Inside a dry pressure vessel, an electronics tray hangs on one end cap. When cap and tray are pulled out, nothing else holds them. Design the arm that carries the tray from below; a pair shares the work, four a year.

Take the cap's inner face and the tray's underside as datums. The tray has M4 screws at 22, 137.5, 252.5 and 367.5 from the cap, in a line 114 mm beside the middle. The cap has M6 threads, 11.5 mm deep, at 38 and 62 below the tray. Tray and power supply weigh 190 N, centred 255 from the cap.

In the vessel, springs push the tray up with 20 N per bracket at 137.5 and again at 367.5; it may rise 1 mm at most. The supply hangs out to 107 mm from the middle. The vessel's bore has a radius of 140, its axis 8 below the tray.

Between the supply and the bore there is room for an upright plate, so I cut an L from 12 mm 6061-T6. Centred at 114 it spans 108 to 120, beside the supply. At the foot's lower end, 72 mm down, the bore is 124 mm from the middle, which leaves 4 mm.

The beam is 380 mm long, to reach past the last screw and the far spring, and 22 mm deep. Outside the vessel each bracket bears half of 190 × 0.255 = 48 N m. With an M4 hole taken through the full depth, that gives 24,000 / (8 × 22² / 6) = 37 MPa.

Depth is set by stiffness rather than strength. The far spring lifts the end by about 0.4 mm, within the 1 mm allowed.

The foot is 15 mm thick and takes two M6 screws; the upper one sees about 0.7 kN. Its 6.6 mm hole leaves 5.4 mm of the foot's width to bear the same 24 N m, so the stress is highest here: 24,000 / (5.4 × 15² / 6) = 119 MPa, just under half of the 240 MPa at which 6061-T6 may yield. An 8 mm radius eases the inner corner. Anodising keeps the bracket clean beside the electronics.

The model, in build123d:

```python
"""Tray bracket. Two back the tray against the springs under it, and carry tray and power supply while they are out of the vessel. x runs along the tray from the cap's inner face, y up from the tray's underside."""

import math
from build123d import *

PITCH = {3: 0.5, 4: 0.7, 5: 0.8, 6: 1, 8: 1.25, 10: 1.5, 12: 1.75, 16: 2, 20: 2.5}
CLEAR = {3: 3.4, 4: 4.5, 5: 5.5, 6: 6.6, 8: 9, 10: 11, 12: 13.5}
BRACKET = [(0, 0), (380, 0), (380, -22), (15, -22, 8), (15, -72), (0, -72)]
BRACKET_T = 12
BRACKET_SCREWS, BRACKET_FOOT, BRACKET_BOLTS = (22, 137.5, 252.5, 367.5), 15, (-38, -62)
UP = (0, 0, 1)
WEST = (-1, 0, 0)
NORTH = (0, 1, 0)
UNDER = (Align.CENTER, Align.CENTER, Align.MAX)


def spots(points, way=UP):
    return [Plane(p, z_dir=way).location for p in points]


def outline(points, z=0):
    """A flat outline from (x, y) corners; a third figure rounds that corner."""
    with BuildSketch() as sketch:
        with BuildLine():
            Polyline([p[:2] for p in points], close=True)
        make_face()
        for x, y, *radius in points:
            if radius:
                fillet(sketch.vertices().sort_by_distance((x, y, 0))[0], radius[0])
    return sketch.sketch.faces()[0].moved(Pos(0, 0, z))


def bore(points, d, depth, way=UP):
    """Plain holes that enter at the points, from the side that way points to."""
    with Locations(*spots(points, way)):
        Cylinder(d / 2, depth, align=UNDER, mode=Mode.SUBTRACT)


def tapped(points, d, grip, way=UP):
    """Blind tapped holes for screws that enter by grip."""
    depth = math.ceil(2 * (grip + 1.5 * PITCH[d])) / 2
    bore(points, d, depth, way)
    bore(points, round(d - PITCH[d] + 0.01, 1), depth + 2 * PITCH[d], way)


with BuildPart() as bracket:
    extrude(outline(BRACKET), amount=BRACKET_T, dir=UP)
    tapped([(x, 0, BRACKET_T / 2) for x in BRACKET_SCREWS], 4, 9, NORTH)
    bore([(0, y, BRACKET_T / 2) for y in BRACKET_BOLTS], CLEAR[6], BRACKET_FOOT, WEST)

result = bracket.part
```
